A stay and two links meet at a knee joint that folds by about 52 degrees whenever a model turbine's leg is raised or lowered. The stay must turn freely while the links are clamped as one fork.

Work from the stay's mid-plane. The stay is aluminium, 16 mm wide, with a reamed 10 mm bore. The links' inner faces stand 14.7 mm to each side. An M6 bolt runs through everything and clamps the links with about 5 kN. The stay pulls with up to 855 N.

Design the bearing piece for one half of the joint; two of them meet at the mid-plane. The joint is wet with fresh water, slow and seldom greased. There are two joints, so four pieces a year.

The bolt's clamp must pass through this piece and leave the stay free. So it is a stepped sleeve, 14.7 mm long, and two of them back to back hold the links 29.4 mm apart.

The journal is 9.94 mm across and 8.2 mm long. That is 0.2 mm more than half the stay's width, so the stay is never pinched. A 15 mm collar fills the rest and keeps the stay central. The bore is 6.1 mm for the bolt.

At the chamfered inner end only 36 mm2 carries the 5 kN: 137 MPa. Plastic would creep there, while phosphor bronze holds and also runs wet against aluminium at this slow pace. Bronze does make bare aluminium corrode where both are wet, and the oxide could bind the stay, which has only 0.06 mm of play. In fresh water that is slow: the journals go in with waterproof grease, and the stay's bore is looked at whenever the joint is apart. The pair is not for the sea. The stay's pull gives 855 / (10 x 16) = 5.3 MPa on the journals, which is light.

Each is turned, drilled and parted from bar in one go.

The model, in CadQuery:

```python
"""Knee bush."""

import cadquery as cq

STAY_W = 16
TOGGLE_T = 5
TOGGLE_PLAY = 0.3
KNEE_D = 10
KNEE_BOLT = 6
SPAR_W = 40


def half_section(*corners):
    """The outline (radius, z) of a round piece."""
    return cq.Workplane("XZ").polyline(corners).close()


TOGGLE_Z = SPAR_W / 2 - TOGGLE_PLAY - TOGGLE_T  # the links' inner faces

bore, journal, shoulder = KNEE_BOLT / 2 + 0.05, KNEE_D / 2 - 0.03, STAY_W / 2 + 0.2
bush = half_section(
    (bore, 0),
    (journal - 0.4, 0),
    (journal, 0.4),
    (journal, shoulder),
    (STAY_W / 2 - 0.5, shoulder),
    (STAY_W / 2 - 0.5, TOGGLE_Z),
    (bore, TOGGLE_Z),
).revolve(360, (0, 0, 0), (0, 1, 0))

result = bush
```
